A flat battery carrier, 2.5 mm thick, lies on the floor of a tray and has to be held down at its rear end, yet freed by a gloved hand without tools. The part turns on a fixed steel post that stands on the floor, with an 8 mm shoulder 12 mm high under a 12 mm head. Between part and head goes a wave washer, 0.7 mm high when fitted, which presses with 20 N. The carrier has a slot round the post, 38 mm across the tray and 13.5 mm along it. In a hard landing the carrier, with 4 kg of batteries, pushes with up to 120 N along the tray, and lifts at this end with 60 N. Mud and spray get in; 3,000 a year.

The carrier must drop over the part and be held after a quarter turn. So two wings, 32 mm over their ends and 4.4 mm wide, pass the slot when they lie across the tray. Turned along it, they overlap the carrier by 9 mm at each end.

The push along the tray shouldn't reach the wings. A round hub of 13 mm fills the slot with 0.25 mm on each side and passes the 120 N to the post through 2.4 mm of wall.

The wings start 2.6 mm above the floor, 0.1 mm over the carrier, and their lower edges are bevelled by 1 mm so that they climb onto it. The hub is 11.3 mm high, which leaves the washer its 0.7 mm; its friction keeps the latch as it was set. PA6-GF30 is stiff enough for such thin wings, and the piece is moulded whole. The wings' full height serves as the grip.

The part in CadQuery (millimetres):

```python
"""Plate lock. A turn latch: along x it passes the battery plate's slot, along y its wings lie over the plate."""

import cadquery as cq

WAVE_GAP = 0.7
BATTERY_PLATE_T = 2.5
STUD_D = 8
LATCH_D = 13
LATCH_L = 32
LATCH_POST_H = 12

LATCH_H = LATCH_POST_H - WAVE_GAP

under = BATTERY_PLATE_T + 0.1
wings = (
    cq.Workplane("XY", origin=(0, 0, under + 1))
    .slot2D(LATCH_L, 4.4, 90)
    .extrude(LATCH_H - under - 1, taper=2)
)
lead_in = (
    cq.Workplane("YX", origin=(0, 0, under + 1))
    .slot2D(LATCH_L, 4.4)
    .extrude(1, taper=45)  # lead-in
)
post = (
    cq.Workplane("XZ")
    .polyline([
        (0, 0),
        ((LATCH_D - 0.1) / 2, 0),
        (LATCH_D / 2, under + 1),
        ((LATCH_D - 1) / 2, LATCH_H),
        (0, LATCH_H),
    ])
    .close()
    .revolve(360, (0, 0), (0, 1))
)
stud_hole = cq.Workplane("XY").circle((STUD_D + 0.2) / 2).extrude(LATCH_H, taper=-0.6)

latch = wings.union(lead_in).union(post).cut(stud_hole)

result = latch
```
